This cover closes the rear of a vacuum oven's housing, 710 × 526 outside. Behind it lie a lagged chamber and, at the right as seen from the rear, a bay with the electrics.

Positions are from the middle, seen from the rear, x to the right and z up:
- It screws to lips 15 wide with M4: x ±346.5 at z −203, 0 and 203, and x 0 at z ±254.5. It comes off for service.
- Cord gland, M16, at (295, −207); fuse holder, M16, at (245, −207).
- Gas port, M14, at (312, 23).
- M5 earth stud at (270, −232).
- Air must pass by natural draught, low in and high out, in the bay and behind the chamber: 90 cm² in all. Drips from above must stay out.
- 600 a year, for indoor use.

Cooling without a fan needs openings at two heights, so the back has six banks of louvres, three low and three high. One pair lies over the electrical bay. Each bank has four louvres, 80 long and raised 7. Behind the sheet's thickness each leaves about 4.2 cm², so 24 × 4.2 = 100 cm². They open downward, and drips run off over them.

The louvres also decide the process. A laser can cut a slot but can't raise a hood, whereas a turret punch makes holes and louvres in one clamping with standard tools. At 600 a year that avoids a press tool of its own.

The sheet is DC01, 1.21 mm, powder coated. It measures 706 × 522, so it stays 2 inside the housing's edges and small errors don't show as an overhang. The screw holes are 5 for M4, which lets eight screws find their threads. Gland and fuse holder have 16.3 holes, the gas port 14.3.

The part in build123d (millimetres):

```python
"""Oven back, seen from the rear: x to the right, y up (the brief's z), and z outward from the sheet's inner face. The origin is the middle."""

from build123d import *

T_CASE = 1.21
PANEL_PLAY = 0.3  # of a threaded nose in its hole
WIDTH = 710
HEIGHT = 1110
CASTOR_HEIGHT = 100
CABINET_HEIGHT = 584
MIDDLE = WIDTH / 2
DECK = CASTOR_HEIGHT + CABINET_HEIGHT
TOP = CASTOR_HEIGHT + HEIGHT
OVEN_HEIGHT = TOP - DECK
AXIS_Z = (DECK + TOP) / 2
LIP_SCREW = 8.5  # from the outer face to the screws in a lip
BACK_INSET = 2
BACK_SCREW_INSET = 60
COVER_HOLE = 5
LOUVRE_LENGTH, LOUVRE_WIDTH, LOUVRE_HEIGHT, LOUVRE_PITCH, LOUVRE_ROWS = 80, 12, 7, 22, 4
OVEN_LOUVRES = [(x, z) for x in (-275, 0, 275) for z in (-150, 140)]
GLAND_HOLE = 16.3
GLAND_AT, FUSE_AT, BACK_BOND_AT, AIR_PORT_AT = (60, 740), (110, 740), (85, 715), (43, 970)  # x from the housing's left side as seen from the front, z from the floor; the hose inside falls to the gas port, so that condensate runs out
*INLETS_IN_BACK, STUD_IN_BACK, AIR_PORT_IN_BACK = [(MIDDLE - x, z - AXIS_Z) for x, z in (GLAND_AT, FUSE_AT, BACK_BOND_AT, AIR_PORT_AT)]
AIR_PORT_THREAD = (14, 1, 0, -18)
CUT = Mode.SUBTRACT


def boss(diameter, start, end, at=((0, 0),), plane=Plane.XY, mode=Mode.ADD):
    with BuildSketch(plane.offset(start)) as outline:
        with Locations(*at):
            Circle(diameter / 2)
    extrude(outline.sketch, end - start, dir=plane.z_dir, mode=mode)


def holes(diameter, start, end, at=((0, 0),), plane=Plane.XY):
    boss(diameter, start, end, at, plane, CUT)


def slab(width, height, radius, start, end, at=((0, 0),), plane=Plane.XY, mode=Mode.ADD):
    with BuildSketch(plane.offset(start)) as outline:
        with Locations(*at):
            RectangleRounded(width, height, radius) if radius else Rectangle(width, height)
    extrude(outline.sketch, end - start, dir=plane.z_dir, mode=mode)


def prism(points, start, end, plane=Plane.XY, mode=Mode.ADD, radius=0):
    with BuildSketch(plane.offset(start)) as outline:
        Polygon(*points, align=None)
        if radius:
            fillet(outline.vertices(), radius)
    extrude(outline.sketch, end - start, dir=plane.z_dir, mode=mode)


def louvres(banks, t):
    """Banks of punched hoods on a sheet from z = 0 to t, open downward."""
    half, edge, rise = LOUVRE_LENGTH / 2, LOUVRE_WIDTH / 2, LOUVRE_HEIGHT
    at = [(x, y + row * LOUVRE_PITCH) for x, y in banks for row in range(LOUVRE_ROWS)]
    with BuildPart(mode=Mode.PRIVATE) as form:
        prism([(-edge, 0), (edge, 0), (-edge, rise)], -half, half, Plane.YZ)
        prism([(-half, 0), (half, 0), (half - rise, rise), (rise - half, rise)], -edge, edge, Plane.XZ, Mode.INTERSECT)
    with Locations(*[(x, y, t) for x, y in at]):
        add(form.part)
    with Locations(*at):
        add(form.part, mode=CUT)


def back_screws(height):
    """Screws of a back cover, from its middle: three down each side, one at the top, one at the foot."""
    edge = height / 2 - LIP_SCREW
    return [(side * (MIDDLE - LIP_SCREW), z) for side in (-1, 1) for z in (BACK_SCREW_INSET - height / 2, 0, height / 2 - BACK_SCREW_INSET)] + [(0, edge), (0, -edge)]


with BuildPart() as back:
    slab(WIDTH - 2 * BACK_INSET, OVEN_HEIGHT - 2 * BACK_INSET, 0, 0, T_CASE)
    holes(COVER_HOLE, 0, T_CASE, [*back_screws(OVEN_HEIGHT), STUD_IN_BACK])
    holes(GLAND_HOLE, 0, T_CASE, INLETS_IN_BACK)
    holes(AIR_PORT_THREAD[0] + PANEL_PLAY, 0, T_CASE, [AIR_PORT_IN_BACK])
    louvres(OVEN_LOUVRES, T_CASE)

result = back.part
```
